The middle section of a servo motor's shell grips a laminated steel stator, 122.2 mm across and 40 long, against 21.5 Nm at up to 120 °C. All positions run from its front face. The stator's front lies at 9 mm and the rear face at 56.5. A 120 mm spigot, 5 long, enters from the front and a 124 mm one, 5 long, from the rear; both carry O-rings and must run true to the stator. Four M6 screws enter each end by about 14 mm on a 135 mm circle, every 90 degrees, starting at 30 degrees in front and at -30 behind. The outside stays within a 130 mm square and clears 13 mm bolt heads on a 145 mm circle at its corners. The winding is potted in place, the motor is washed down, and 12,000 are needed a year.

One section serves the whole length, so it is a 6063-T6 extrusion, sawn and bored. Its corners follow a 128 mm barrel, which leaves 2 mm to the bolt heads. Each flat side has two grooves.

The 122 mm bore is 0.2 mm smaller than the stator, so the housing is shrunk on hot. The hoop stress is at most 0.2 / 122 x 69,000 = 113 MPa, against a yield of about 170. Aluminium outgrows steel here by 0.0014 mm a kelvin; with a bore 0.04 over size, 0.02 mm of grip remains at 120 °C.

The stator enters from the rear and stops on a shoulder 1.25 mm wide. The rear seat is 124 mm, so the stator never scrapes the O-ring's surface. Shrinking spreads the ends, so both seats, 5.3 mm deep, are finished after potting, true to the stator's bore. The M6 threads are 16 mm deep.

The part in FreeCAD (millimetres):

```python
"""Stator housing.

z = 0 is the front face and the body runs toward -Z: the stator's front, at 9 mm, is z = -9.
Only STACK_Z counts from the motor's mounting face, which lies FLANGE_L ahead of the front face.
"""

import math
import FreeCAD as App
import Part
from FreeCAD import Vector

PITCH = {2: 0.4, 2.5: 0.45, 3: 0.5, 4: 0.7, 5: 0.8, 6: 1.0}
TAP_DRILL = {2: 1.6, 2.5: 2.05, 3: 2.5, 4: 3.3, 5: 4.2, 6: 5.0}
DRILL_POINT = 140
ORIGIN, Y_AXIS, Z_AXIS = Vector(0, 0, 0), Vector(0, 1, 0), Vector(0, 0, 1)


def polar(radius, angle):
    return radius * math.cos(math.radians(angle)), radius * math.sin(math.radians(angle))


def circle_of(pcd, count, start=0):
    return [polar(pcd / 2, start + 360 * k / count) for k in range(count)]


def slope(length, angle):
    return length * math.tan(math.radians(angle))


FLANGE_L = 17
TIE_PCD, TIE_ANGLE = 135, 30    # housing screws, two opposite pinwheels
FRONT_TIES, REAR_TIES = circle_of(TIE_PCD, 4, TIE_ANGLE), circle_of(TIE_PCD, 4, -TIE_ANGLE)
FRONT_SPIGOT_D = 120
BODY, LAND, BARREL_D, EDGE_R = 129, 78, 128, 1   # over the ribs, width of a side, round the corners
HOUSING_L = 56.5
GROOVE_FROM, GROOVE_TO, GROOVE_LEAN = 16.5, 29.5, 2
EXTRUDED_BORE = 119
REAR_SPIGOT_D, MOUTH_L = 124, 5.3        # wider than the stator, which so cannot mark the O-ring's seat
SEAT_STOCK = 0.25               # the shrink widens both spigots' seats, so they are finished with the stator in and potted, true to its bore
TIE_TAP = 16
STATOR_D = 122
STACK_Z = -26


def outline(points):
    """A closed outline through points."""
    return Part.Face(Part.makePolygon(points + points[:1]))


def turned(corners):
    """Half a section (r, z), revolved about Z."""
    return outline([Vector(r, 0, z) for r, z in corners]).revolve(ORIGIN, Z_AXIS, 360)


def tap_drill_depth(size, depth):
    return depth + 2 * PITCH[size]


def tapped(size, depth):
    """A blind thread that runs down from z = 0, with the drill's run-on and point."""
    core, floor = TAP_DRILL[size] / 2, -tap_drill_depth(size, depth)
    return turned([(0, 0), (size / 2, 0), (size / 2, -depth), (core, -depth), (core, floor),
                   (0, floor - slope(core, 90 - DRILL_POINT / 2))])


def cylinder(diameter):
    """A cylinder over the housing's length."""
    return Part.makeCylinder(diameter / 2, HOUSING_L, Vector(0, 0, -HOUSING_L))


def upright_edges(shape):
    """The edges along Z, which alone have their middle at half the housing's length."""
    return [e for e in shape.Edges if abs(e.CenterOfMass.z + HOUSING_L / 2) < 0.01]


def frame(across, land, barrel):
    """The motor's section: four flat sides, the corners relieved for the mounting bolts."""
    wide = Part.makeBox(across, land, HOUSING_L, Vector(-across / 2, -land / 2, -HOUSING_L))
    tall = Part.makeBox(land, across, HOUSING_L, Vector(-land / 2, -across / 2, -HOUSING_L))
    body = cylinder(barrel).multiFuse([wide, tall]).removeSplitter()
    return body.makeFillet(EDGE_R, upright_edges(body))


def housing_extrusion():
    """The extruded section: two grooves in each side, down to the barrel."""
    one = outline([Vector(BODY / 2 - 9, GROOVE_FROM, 0), Vector(BODY / 2 + 1, GROOVE_FROM, 0),
                   Vector(BODY / 2 + 1, GROOVE_TO, 0), Vector(BODY / 2 - 9, GROOVE_TO - GROOVE_LEAN, 0)])
    one = one.extrude(Vector(0, 0, -HOUSING_L)).cut(cylinder(BARREL_D))
    pair = [one, one.mirror(ORIGIN, Y_AXIS)]
    grooves = [g.rotated(ORIGIN, Z_AXIS, 90 * k) for k in range(4) for g in pair]

    body = frame(BODY, LAND, BARREL_D).cut(grooves)
    corners = [e for e in upright_edges(body)
               if GROOVE_FROM - 0.1 < min(abs(e.CenterOfMass.x), abs(e.CenterOfMass.y)) < GROOVE_TO + 0.1]
    return body.makeFillet(0.6, corners).cut(cylinder(EXTRUDED_BORE))


def housing_bore():
    """From the back: the seat of the rear spigot, the stator's seat, the shoulder it stops on, the seat of the flange's spigot."""
    mouth, seat, front, shoulder = REAR_SPIGOT_D / 2, STATOR_D / 2, FRONT_SPIGOT_D / 2, STACK_Z + FLANGE_L
    return [(mouth + 0.4, -HOUSING_L), (mouth, 1 - HOUSING_L), (mouth, MOUTH_L - HOUSING_L), (seat, MOUTH_L + 1.5 - HOUSING_L),
            (seat, shoulder), (front - SEAT_STOCK, shoulder), (front - SEAT_STOCK, -MOUTH_L), (front, -MOUTH_L), (front, -1), (front + 0.4, 0)]


housing = housing_extrusion()
housing = housing.cut(turned([(0, -HOUSING_L), *housing_bore(), (0, 0)]))

tie = tapped(6, TIE_TAP)
backward = tie.rotated(ORIGIN, Y_AXIS, 180)
ties = [tie.translated(Vector(x, y, 0)) for x, y in FRONT_TIES]
ties += [backward.translated(Vector(x, y, -HOUSING_L)) for x, y in REAR_TIES]

result = housing.cut(ties)
Part.show(result)
```
